Under the engine clutch of our slope mower, the 3 mm deck has a round opening of 188 mm. Mechanics reach the crankshaft bolt through it and pass the drive belts out. In use it must be shut, so that grass and stones stay below. Please design the cover.

Take the opening's centre and the deck's underside as datum. The deck has four M6 threads on a 212 mm circle, at 45 degrees to the machine's length. Its flat underside ends 117 mm behind the centre, where the sheet folds down. The crankshaft bolt ends 9 mm above the underside. Knives sweep past 56 mm below it, at up to 94 m/s, and throw wet grass and the odd stone at the cover. It comes off from below with a hand tool. One per machine, 150 a year.

A flat disc does the job: it lies against the deck's underside, so nothing reaches up toward the crankshaft bolt. It is laser-cut from S235 in 3 mm, the same thickness as the deck round it, so the opening is no thinner a shield than its surroundings. Stone impact still has to be tested.

At 230 mm diameter it overlaps the opening by 21 mm all round, and ends 2 mm short of the deck's rear fold. Four 6.6 mm holes on the 212 mm circle take M6 screws and leave 5.7 mm of steel to the edge. Disc and low screw heads together stand about 6 mm below the deck, far from the knives at 56 mm.

The holes are evenly spaced, so the disc fits in any of four positions and either way up.

CAD program (FreeCAD, mm):

```python
"""Deck hatch. Under the clutch: with it off, the crank bolt is reached and both belts pass under the crankshaft.

The origin is the middle of the disc's lower face, and z points up: the deck's underside is at z = 3.
"""

import math

import FreeCAD as App
import Part
from FreeCAD import Vector

CLEAR = {3: 3.4, 4: 4.5, 5: 5.5, 6: 6.6, 8: 9, 10: 11, 12: 13}
DECK_T = 3
HATCH_D = 230
HATCH_PCD = 212


def sin(degrees):
    return math.sin(math.radians(degrees))


def cos(degrees):
    return math.cos(math.radians(degrees))


def ring_of(diameter, count, start=0):
    return [(diameter / 2 * cos(start + 360 * k / count), diameter / 2 * sin(start + 360 * k / count)) for k in range(count)]


hatch = Part.makeCylinder(HATCH_D / 2, DECK_T)
for x, y in ring_of(HATCH_PCD, 4, 45):
    hatch = hatch.cut(Part.makeCylinder(CLEAR[6] / 2, DECK_T + 2, Vector(x, y, -1)))

result = hatch
Part.show(result)
```
